A puppet blocks spear thrusts with this shield, to protect a balloon 63 to 66 mm across that serves as its head. The shield must leave part of the balloon open, or the game has no point. It stands square across the end of a plywood forearm and is held by a tenon 5 mm high, 3 mm wide and 3 mm long, behind which a shoulder 7 mm high stops it.

Thrusts reach 10 N and may land 15 mm from the tenon's centre. The arm's clamp has its axis 1 mm above that centre and slips at 0.5 N m, so a hit at the lowest point must stay below this. It is for indoor play, at 40,000 a year.

Size first: at 38 mm wide and 56.5 mm tall the shield covers a good part of a 63 mm balloon but never all of it. It is a teardrop with the point down. The tip lies 33.5 mm below the tenon's centre, so a 10 N hit there turns the clamp with 10 x 34.5 mm = 0.35 N m, inside its 0.5 N m.

Laser-cut plywood of 3 mm matches the tenon's length. The mortise has sides that bulge inward, 4.7 x 2.7 mm at the crowns, so they crush by 0.3 mm and hold the shield while epoxy sets in the open corners. The glue is needed: 10 N at 15 mm is 150 N mm, or 50 N on each of the two 5 x 3 mm cheeks, 3 mm apart. Glued all over, they carry it at about 3.3 MPa of shear. The open corners take up only 1.6 mm of a cheek's 5 mm, and glue there alone would bear about 10 MPa, more than the 7 MPa or so of basswood plies. So the whole tenon must be coated with epoxy before the shield is pressed on. That joint should be tested.

A border and a 9.5 mm ring are scored 0.3 mm deep as decoration, in the same cut.

The part in CadQuery (millimetres):

```python
"""Shield."""

import math
import cadquery as cq

PLY = 3
TENON_CRUSH = 0.3  # interference at a mortise's four crowns; its corners take the glue
TENON_W = 5
SHIELD = (-33.5, 3, 23, 38, 17.5)
SHIELD_BORDER = (-25.5, 0, 15.5, 27.5, 11)
SHIELD_RING, SCORE_W, SCORE_DEPTH = 9.5, 0.15, 0.3
MORTISE_BULGE = 0.4


def mortise():
    """Takes the forearm's tenon. Its four sides bulge inward and crush."""
    x, y = (PLY - TENON_CRUSH) / 2, (TENON_W - TENON_CRUSH) / 2
    a, b = x + MORTISE_BULGE, y + MORTISE_BULGE
    return (
        cq.Workplane("XY")
        .moveTo(a, -b)
        .threePointArc((x, 0), (a, b))
        .threePointArc((0, y), (-a, b))
        .threePointArc((-x, 0), (-a, -b))
        .threePointArc((0, -y), (a, -b))
        .close()
    )


def teardrop(tip, widest, top, width, shoulder):
    """Two flanks that meet in the tip, two round shoulders and a crown, all tangent."""
    half = width / 2
    flank = ((widest - tip) ** 2 + half**2) / width
    crown = flank
    # The shoulder's centre lies on two circles, about the centres of flank and crown.
    a, b, reach = cq.Vector(half - flank, widest), cq.Vector(0, top - crown), flank - shoulder
    across = cq.Vector(0, 0, 1).cross(b - a).normalized()
    centre = (a + b) * 0.5 + across * math.sqrt(reach**2 - (b - a).Length ** 2 / 4)
    low, high = (c + (centre - c) * (flank / reach) for c in (a, b))
    return (
        cq.Workplane("XY")
        .moveTo(0, tip)
        .threePointArc((half, widest), (low.x, low.y))
        .tangentArcPoint((high.x, high.y), relative=False)
        .threePointArc((0, top), (-high.x, high.y))
        .tangentArcPoint((-low.x, low.y), relative=False)
        .threePointArc((-half, widest), (0, tip))
        .close()
    )


def shield_scores():
    ring = cq.Workplane("XY").circle(SHIELD_RING / 2)
    return [teardrop(*SHIELD_BORDER).val(), ring.val()]


outline, hole, scores = teardrop(*SHIELD), mortise(), shield_scores()
shield = outline.extrude(PLY / 2, both=True).cut(hole.extrude(PLY / 2, both=True))
for score in scores:
    outer = score.offset2D(SCORE_W / 2)[0]
    inner = score.offset2D(-SCORE_W / 2, "intersection")[0]
    groove = cq.Solid.extrudeLinear(outer, [inner], cq.Vector(0, 0, -SCORE_DEPTH))
    shield = shield.cut(cq.Workplane(obj=groove).translate((0, 0, PLY / 2)))

result = shield
```
